Job: lead a 400 W blower's air into the barrel of a paint sprayer, and carry the motor. 100,000 a year. Positions run back from the duct's mouth, on the barrel's axis.

The barrel enters 23 mm. It is 41 mm across to 7 mm deep, with an O-ring 37 x 2 in a groove of 38 mm floor diameter at 3.6 mm; then 38 mm, tapering to 37. Two opposite slots in it, 3.3 mm long at 12.9 mm, take a 30 degree twist-lock. Their mouths are 6.3 mm wide. Locked, the lug on the user's right stands 15 degrees above level, the one on the left 15 degrees below.

The motor's axis is 6 mm higher. Its stator is 52 mm round with flats 44 mm apart, from 69 to 95 mm. Its fan casing, 70 mm across, sits in a rubber ring 73.4 mm across, with beads to 75.3 mm, whose front seats at 108 mm. A cover closes the duct at 132 mm. Two 2.3 mm leads leave downward at 64 mm.

The housing holds the duct in bores of 50.4 mm at 12 mm and 65.4 mm at 105 mm, the second on the motor's axis and with a notch 2.7 mm wide at the top; behind that, stay within 80 mm diameter about the same axis.

Pressure reaches 0.2 bar and the air runs about 50 K warm. With the barrel out, no finger may reach the motor.

Warm air and a live motor call for a stiff, flame-retardant plastic, so I mould it in V0 glass-filled PA6. The shape is a bell, about 50 mm across at the mouth and 79 mm at the rear, with its axis climbing 6 mm on the way.

The socket is 41.4 mm across at the O-ring. That leaves 1.7 mm for a 2 mm cord, so it is squeezed by about 16%. Behind it, two lugs, 5 mm wide and 3 mm long, enter the barrel's slots. Two fingers of the core reach in to form their backs. A hollow round the rear of the socket keeps the wall near 2 mm there. In front of it the wall is still 4.1 mm round the O-ring and 5.6 mm at the step behind, which can sink and pull the seat out of round. Before the duct is made, its front face must get a ring groove 1.2 mm wide and 8 mm deep, at 45.5 mm mean diameter; that leaves about 1.5 mm on either side.

At 24.5 mm a cross and a ring, 4.5 mm deep, form the finger guard. The widest gap, between ring and wall, is 11 mm, less than a 12 mm test finger.

Four inner ribs stand at the stator's flats and stop the motor turning. The rear bore, 74.2 mm, squeezes the rubber ring's beads. A slide pierces two 2.5 mm holes for the leads, and a key on top stops the duct turning in the housing.

CAD program (FreeCAD, mm):

```python
"""Air duct. x runs back along the barrel's axis and z up; the duct's mouth is at x = 67."""

import FreeCAD as App
import Part
from FreeCAD import Vector
from math import radians, sin, tan

SPIGOT_X = 74
TAIL_R = 20.5
SPIGOT_R = 19
BAYONET_X = 80
BAYONET_ANGLE = 15
RIB = 1.6
DUCT_X, DUCT_R, MOTOR_Z = 67, 25, 6
GUARD_X, GUARD_T, GUARD_R, STATOR_RIB_ANGLE = 91.5, 4.5, 11.9, 63
SHOULDER_X, DUCT_END, DUCT_RIM_R, DUCT_SEAT_R = 173, 199, 39.4, 37.2
STATOR_FLATS = 44
LEAD_X = 131
LEAD_Y = 3.5
LEAD_HOLE = 2.5

ORIGIN = Vector(0, 0, 0)
AXIS = Vector(1, 0, 0)
SEAM_ANGLE = -56  # under a stator rib, clear of the guard's bars and the lugs


def duct_body(stations):
    """A ruled body through circles (x, radius, height of the centre)."""
    wires = []
    for x, r, z in stations:
        circle = Part.makeCircle(r)
        circle.Placement = App.Placement(Vector(x, 0, z), App.Rotation(Vector(1, 1, 1), 120))
        wires.append(Part.Wire([circle]))
    return Part.makeLoft(wires, True, True)


def revolved(points, seam=0):
    """A profile in x and radius, turned about the barrel's axis."""
    corners = [Vector(x, r, 0) for x, r in points]
    face = Part.Face(Part.makePolygon(corners + corners[:1]))
    return face.revolve(ORIGIN, AXIS, 360).rotated(ORIGIN, AXIS, seam)


def rectangle(centre, width, height):
    """A wire square to the barrel, with its width along y and its height along z."""
    y, z = width / 2, height / 2
    corners = [centre + Vector(0, a, b) for a, b in ((-y, -z), (y, -z), (y, z), (-y, z))]
    return Part.makePolygon(corners + corners[:1])


def drafted_bar(centre, width, height, length, taper):
    """A bar with sharp corners that runs towards -x and narrows by the taper."""
    inset = 2 * length * tan(radians(taper))
    return Part.makeLoft(
        [
            rectangle(centre, width, height),
            rectangle(centre - Vector(length, 0, 0), width - inset, height - inset),
        ],
        True,
    )


def flared_disc(x, radius, length, draft):
    """A disc about the motor's axis that widens towards +x by the draft."""
    return Part.makeCone(
        radius, radius + length * tan(radians(draft)), length, Vector(x, 0, MOTOR_Z), AXIS
    )


room = duct_body([(100, 23.1, 0), (128, 29.8, MOTOR_Z), (SHOULDER_X + 2, 30.4, MOTOR_Z)])
room = room.fuse(flared_disc(SHOULDER_X + 2, DUCT_SEAT_R - 0.08, DUCT_END - SHOULDER_X - 2, 0.7))
# front of the room, with a hollow round the rear of the socket, for a thinner wall there
room = room.fuse(
    revolved(
        [
            (SPIGOT_X + 2.7, 21),
            (SPIGOT_X + 2.7, 22.7),
            (BAYONET_X + 3, 22.8),
            (100, 23.1),
            (100, 0),
            (BAYONET_X + 3, 0),
            (BAYONET_X + 3, 20.9),
        ],
        SEAM_ANGLE,
    )
)
# ribs on the stator's flats
tip = (STATOR_FLATS / 2 + 0.65) / sin(radians(STATOR_RIB_ANGLE))
stator_rib = drafted_bar(Vector(160, tip + 6, 0), 12, 1.3, 85, -0.55)
for angle in (STATOR_RIB_ANGLE, 180 - STATOR_RIB_ANGLE, 180 + STATOR_RIB_ANGLE, 360 - STATOR_RIB_ANGLE):
    room = room.cut(stator_rib.rotated(ORIGIN, AXIS, angle).translated(Vector(0, 0, MOTOR_Z)))
# a cross and a ring keep fingers from the motor when the barrel is out;
# the socket trims their front at GUARD_X
guard = drafted_bar(Vector(GUARD_X + GUARD_T, 0, 0), RIB - 0.1, 60, 20, -0.55)
guard = guard.fuse(drafted_bar(Vector(GUARD_X + GUARD_T, 0, 0), 60, RIB - 0.1, 20, -0.55))
guard = guard.fuse(
    revolved([
        (GUARD_X - GUARD_T, GUARD_R - RIB - 0.1),
        (GUARD_X - GUARD_T, GUARD_R + 0.1),
        (GUARD_X + GUARD_T, GUARD_R - 0.1),
        (GUARD_X + GUARD_T, GUARD_R - RIB + 0.1),
    ])
)
room = room.cut(guard.removeSplitter())

duct = duct_body([(DUCT_X, DUCT_R - 0.2, 0), (99.5, DUCT_R + 0.1, 0), (127.5, 31.8, MOTOR_Z), (SHOULDER_X, 32.5, MOTOR_Z)])
duct = duct.fuse(flared_disc(SHOULDER_X, DUCT_RIM_R - 0.25, DUCT_END - SHOULDER_X, 0.55))
# key against turning
duct = duct.fuse(drafted_bar(Vector(SHOULDER_X, 0, MOTOR_Z + 34.5), 2.4, 7, 12, 1))
duct = duct.cut(room)
# socket of the barrel, with the O-ring's seat
socket = revolved(
    [
        (DUCT_X, 0),
        (DUCT_X, TAIL_R + 0.7),
        (DUCT_X + 1, TAIL_R + 0.23),
        (SPIGOT_X + 0.5, TAIL_R + 0.12),
        (SPIGOT_X + 0.5, SPIGOT_R + 0.25),
        (BAYONET_X + 3, SPIGOT_R + 0.15),
        (GUARD_X, SPIGOT_R - 0.35),
        (GUARD_X, 0),
    ],
    SEAM_ANGLE,
)
# the socket leaves the bayonet lugs standing; they end at the room, 3 behind BAYONET_X
bayonet_lug = Part.makeBox(4, 3, 5, Vector(BAYONET_X, SPIGOT_R - 0.5 - 1.5, -2.5))
for angle in (BAYONET_ANGLE, BAYONET_ANGLE + 180):
    socket = socket.cut(bayonet_lug.rotated(ORIGIN, AXIS, angle))
duct = duct.cut(socket)
# the motor's flying leads are threaded through before it goes in
for y in (LEAD_Y, -LEAD_Y):
    duct = duct.cut(Part.makeCylinder(LEAD_HOLE / 2, 6, Vector(LEAD_X, y, -28)))

result = duct
Part.show(result)
```
